Four thin sensor leads, each 1.3 mm thick, cross the back of a prosthetic hand's frame on their way from the fingers to a circuit board, and a tug at the finger must not reach their plugs. On the frame's flat back, along a line across the hand, the leads lie at Y = 20, -3, -19 and -34 mm, and M2 threads 3 mm deep are at Y = 10 and -27. Solid frame reaches 3.5 mm to one side of this line and 6.4 mm to the other, and a cover leaves 5 mm of height. The wires are soft and must not be cut or crushed; the hand works indoors, and 20 are built a year.

One bar can hold all four leads with two screws. It runs from Y = -38 to 24, so material is left beyond the outermost leads, and each screw sits between two of them.

Each lead lies in a round-bottomed groove 1.3 mm wide and 1.0 mm deep. Screwed down, the bar squeezes it by 0.3 mm over a length of 4.6 mm: a long, gentle grip. At both sides of the bar the grooves' edges are rounded to 0.5 mm, because square ones can cut the soft insulation when a lead is tugged. The rounding takes 1 mm from the 5.6 mm of grip that the bar's full width would give.

The bar is 3 mm high. An M2 x 6 countersunk screw passes through it and fills the frame's 3 mm of thread, and its head stays flush under the cover. The 5.6 mm width leaves about 0.5 mm of material beside each countersink and stays on solid frame. PA12 is tough enough for such thin edges, and printing makes grooves and countersinks in one go.

CAD program (CadQuery, mm):

```python
"""Lead clamp, drawn upside down: its grooved face, at Z = 0, lies on the frame's back; X = 0 is the line of the threads."""

import cadquery as cq

SUNK = 2.24                      # ISO 10642 head, in diameters
LEAD_CLAMP = (5.6, 3)
LEAD_CLAMP_Y = (-38, 24)
LEAD_D = 1.3
LEAD_SQUEEZE = 0.3
GROOVE_END_R = 0.5               # a tugged lead bends over these edges
LEADS_Y, LEAD_CLAMP_SCREWS = {"index": 20, "middle": -3, "ring": -19, "little": -34}, (-27, 10)

width, height = LEAD_CLAMP

grooves = (
    cq.Workplane("YZ")
    .pushPoints([(y, 0) for y in LEADS_Y.values()])
    .slot2D(2 * (LEAD_D - LEAD_SQUEEZE), LEAD_D, 90)
    .extrude(width / 2, both=True)
)
piece = (
    cq.Workplane("XY", origin=(0, LEAD_CLAMP_Y[0], -height))
    .box(width, LEAD_CLAMP_Y[1] - LEAD_CLAMP_Y[0], height, centered=(True, False, False))
    .cut(grooves)
)
# Of the side faces' edges, only those of the grooves have their middle between these heights
piece = (
    piece.faces("|X").edges()
    .filter(lambda e: -LEAD_D < e.Center().z < -0.1)
    .fillet(GROOVE_END_R)
)

# The screws' heads sink into the face at the bottom
underside = cq.Plane(origin=(0, 0, -height), xDir=(0, 1, 0), normal=(0, 0, -1))
piece = (
    piece.copyWorkplane(cq.Workplane(underside))
    .pushPoints([(y, 0) for y in LEAD_CLAMP_SCREWS])
    .cskHole(2.4, SUNK * 2, 90)
)

result = piece
```
